Protective earth enters a motor through this contact, which sits in a plastic socket beside three live pins. Heights are from the socket's underside.

- It must touch the plug before the live pins do; their tips are at 4.8 mm. The socket's rim is at 5.5 mm.
- Plug contact: made for a 1.1 mm round pin.
- A stranded 0.5 mm² lead arrives from below and must be joined without solder, before the plastic is moulded round the pin.
- The plastic runs from 3.2 mm below the underside to 1 mm above. Below the underside it's 4.3 mm wide, and the nearest live pin, also 1.1 mm, is 3.1 mm away, centre to centre.
- The plug pulls on the pin each time it's removed.
- 20,000 a year.

The pin needs a slim contact above and a socket for the wire below. Cold heading forms both from brass wire with no chips; C260 is ductile enough to form and then crimp. Silver plating protects the contact.

The tip is at 5.3 mm, 0.5 mm ahead of the live pins and still 0.2 mm below the rim. It tapers to half its diameter, to find the plug.

The barrel is 1.9 mm outside with a 1.1 mm bore, 2.6 mm deep, which takes the 0.5 mm² strands and leaves a 0.4 mm wall to crimp. It ends level with the plastic, 3.2 mm down. Between barrel and nearest live pin there are 1.6 mm of plastic.

A short cone joins the barrel to the pin. When the plug is pulled off, the cone bears against the plastic above it, so the pin doesn't rely on friction.

The part in OpenSCAD (millimetres):

```openscad
// Earth pin.

$fn = 96;

POWER_PIN_D = 1.1;
POWER_TIP = 4.8;
EARTH_LEAD = 0.5;
POWER_SPIGOT = [13.6, 4.3, 3.2];
// crimp barrel of the earth pin
BARREL_D = 1.9;
BARREL_BORE = 1.1;
BARREL_L = 2.6;

function pin_tip(d, tip) = [[d / 2, tip - d / 2], [d / 4, tip], [0, tip]];

BARREL_FOOT = -POWER_SPIGOT[2];
EARTH_CONTACT = concat(
    [
        [0, BARREL_FOOT + BARREL_L],
        [BARREL_BORE / 2, BARREL_FOOT + BARREL_L],
        [BARREL_BORE / 2, BARREL_FOOT],
        [BARREL_D / 2, BARREL_FOOT],
        [BARREL_D / 2, -0.2],
        [POWER_PIN_D / 2, 0.2]
    ],
    pin_tip(POWER_PIN_D, POWER_TIP + EARTH_LEAD)
);

module pin() {
    rotate_extrude()
        polygon(EARTH_CONTACT);
}

pin();
```
